- Half of a guard at the tip of a drone's spray lance. It holds the nozzle holder in line with the lance, and protects the hose between them.
- Datum: a point on the axis 62 mm behind the lance's front end; distances run forward.
- Lance: 22 mm tube, ending at 62.
- Holder: 16 mm diameter from 184 to 188.6, 19 mm to 210.3, 16 mm to 228, then a larger head.
- Hose: 11 mm, with a band clamp, from the lance into the holder's rear.
- The other half takes 2.9 × 13 mm thread-forming screws at (33, ±16.5), (185, 40) and (194, −14.5), forward and up.
- Load: 50 N sideways at the jet, at 305.
- Spray and knocks; 600 a year.

The guard is a light tube that opens lengthwise, so the hose can be laid in and reached again. I mould it as a half shell in glass-filled nylon, which takes knocks.

Two narrow lands grip the lance, near 0 and near 57. A 50 N knock at 305 loads the front one with about 270 N. Two more lands close on the holder's 16 mm necks, and trap its 19 mm collar between them. The edges stand 0.2 mm back from the middle, so the screws draw the shell onto lance and holder.

Around the hose the shell is 3 mm thick, with four windows that let water out and show a leak. The last 6 mm of water, below their lower edges, drains through the 0.4 mm seam. The strips left above and below the windows carry the bending; where the hood opens into the shell, its 2.5 mm walls take the upper strip's place. Ribs, 3 mm high, ring the shell between and beside the windows. A hollow hood with a vent in its side rises 53 mm above the axis, and takes the upper screw. The windows are formed where core and cavity meet, so no slides are needed.

CAD program (build123d, mm):

```python
"""Nozzle cage left. The origin is the brief's datum; forward is -x, y is up, and this half lies on +z, the left."""

from math import radians, tan
from build123d import *

DRAFT = 1  # of moulded walls, degrees
WALL = 2.5  # of the hood
CLAMP_GAP = 0.4
CAGE_RINGS, CAGE_R, CAGE_REAR_R, RING_H, RING_W = (-11, -60, -78, -117, -143, -179), 25, 23, 3, 4
CAGE_NOSE = [(-184, 25), (-196, 22.5), (-208, 15.5), (-215, 13), (-216, 0)]
CAGE_ROOM = [(2, 0), (2, 11), (-3.5, 11), (-4.5, 20), (-55, 20), (-56, 11), (-59, 11), (-60, 22), (-183, 22), (-184.5, 8), (-187.5, 8), (-188.5, 20.5), (-195, 19.5), (-206, 13), (-210.5, 11), (-211, 8), (-218, 8), (-218, 0)]
CAGE_WINDOWS, WINDOW_HALF = [(-62.5, -75.5), (-80.5, -114.5), (-119.5, -140.5), (-145.5, -176.5)], 15.5
HOOD, HOOD_HALF, HOOD_R = [(-88, 12), (-96, 30), (-124, 35), (-152, 53), (-212, 53), (-234, 25), (-204, 25), (-192, 12)], 17, 8
GABLE, GABLE_RIM = [(-174, 21), (-154, 38), (-124, 21)], (4, 2)  # a vent in each side of the hood, under a raised rim
CAGE_SCREWS, CAGE_SEAT, CAGE_PILOT_L = [(-33, 16.5), (-33, -16.5), (-185, 40), (-194, -14.5)], 4, 13
LOW = (Align.CENTER, Align.CENTER, Align.MIN)


def outline(points, radius=0, plane=Plane.XY):
    """A polygon with rounded corners."""
    area = sum(a[0] * b[1] - b[0] * a[1] for a, b in zip(points, [*points[1:], points[0]]))
    with BuildSketch(plane) as sketch:
        Polygon(*(points if area > 0 else points[::-1]), align=None)
        if radius:
            fillet(sketch.vertices(), radius)
    return sketch.sketch


def both_sides(points):
    """An outline from its half on +y."""
    return [*points, *((x, -y) for x, y in points[::-1] if y)]


def slope(rise, angle=DRAFT):
    return rise * tan(radians(angle))


def drafted_hole(d, depth):
    """A moulded hole from z = 0 up, of that diameter halfway."""
    grown = slope(depth / 2, DRAFT * 0.6)
    Cone(d / 2 + grown, d / 2 - grown, depth, align=LOW, mode=Mode.SUBTRACT)


def hood(inset):
    with BuildPart() as body:
        with BuildSketch() as side:
            add(outline(HOOD, HOOD_R))
            if inset:
                offset(amount=-inset)
        extrude(side.sketch, HOOD_HALF - inset, taper=3 * DRAFT)
    return body.part


def cage_skin(screw_side):
    """The half on +z. It stands off the middle, so that the screws draw it onto lance and holder."""
    rim = [(1, 0), (-0.5, CAGE_REAR_R - 2), (-3, CAGE_REAR_R)]
    for x in CAGE_RINGS:
        before, after = (CAGE_REAR_R if x >= CAGE_RINGS[1] else CAGE_R), (CAGE_REAR_R if x > CAGE_RINGS[1] else CAGE_R)
        rim += [(x + RING_W / 2, before), (x + RING_W / 4, after + RING_H), (x - RING_W / 4, after + RING_H), (x - RING_W / 2, after)]
    with BuildPart() as skin:
        revolve(outline(rim + CAGE_NOSE), Axis.X, 180)
        add(hood(0))
        with BuildSketch(Plane.XY.offset(HOOD_HALF)):
            for foot in GABLE[::2]:
                SlotCenterPoint((Vector(foot) + Vector(GABLE[1])) / 2 + Vector(0, GABLE_RIM[0]), Vector(GABLE[1]) + Vector(0, GABLE_RIM[0]), GABLE_RIM[0])
        extrude(amount=GABLE_RIM[1])
        if screw_side:
            with BuildSketch(Plane.XY.offset(CAGE_SEAT)):
                with Locations(*CAGE_SCREWS):
                    Circle(3)
            extrude(amount=CAGE_R, taper=-DRAFT, mode=Mode.SUBTRACT)
        split(bisect_by=Plane.XY.offset(CLAMP_GAP / 2))
    return skin.part


screw_side = True

with BuildPart() as room:
    revolve(outline(CAGE_ROOM), Axis.X, 180)
    add(hood(WALL))
    with BuildSketch():
        with Locations(*CAGE_SCREWS):
            Circle(4.6 if screw_side else 3.4)
    extrude(amount=CAGE_R, taper=-DRAFT, mode=Mode.SUBTRACT)
with BuildPart() as cage:
    add(cage_skin(screw_side))
    add(room.part, mode=Mode.SUBTRACT)
    for start, end in CAGE_WINDOWS:
        extrude(outline(both_sides([(start, WINDOW_HALF + 1), (end, WINDOW_HALF + 1)]), 3), CAGE_R + RING_H, taper=2 * DRAFT, mode=Mode.SUBTRACT)
    extrude(outline(GABLE, 2, Plane.XY.offset(HOOD_HALF - WALL)), WALL, taper=3 * DRAFT, mode=Mode.SUBTRACT)
    with Locations(*CAGE_SCREWS):
        drafted_hole(*((3.2, CAGE_SEAT) if screw_side else (2.3, CAGE_PILOT_L)))

result = cage.part
```
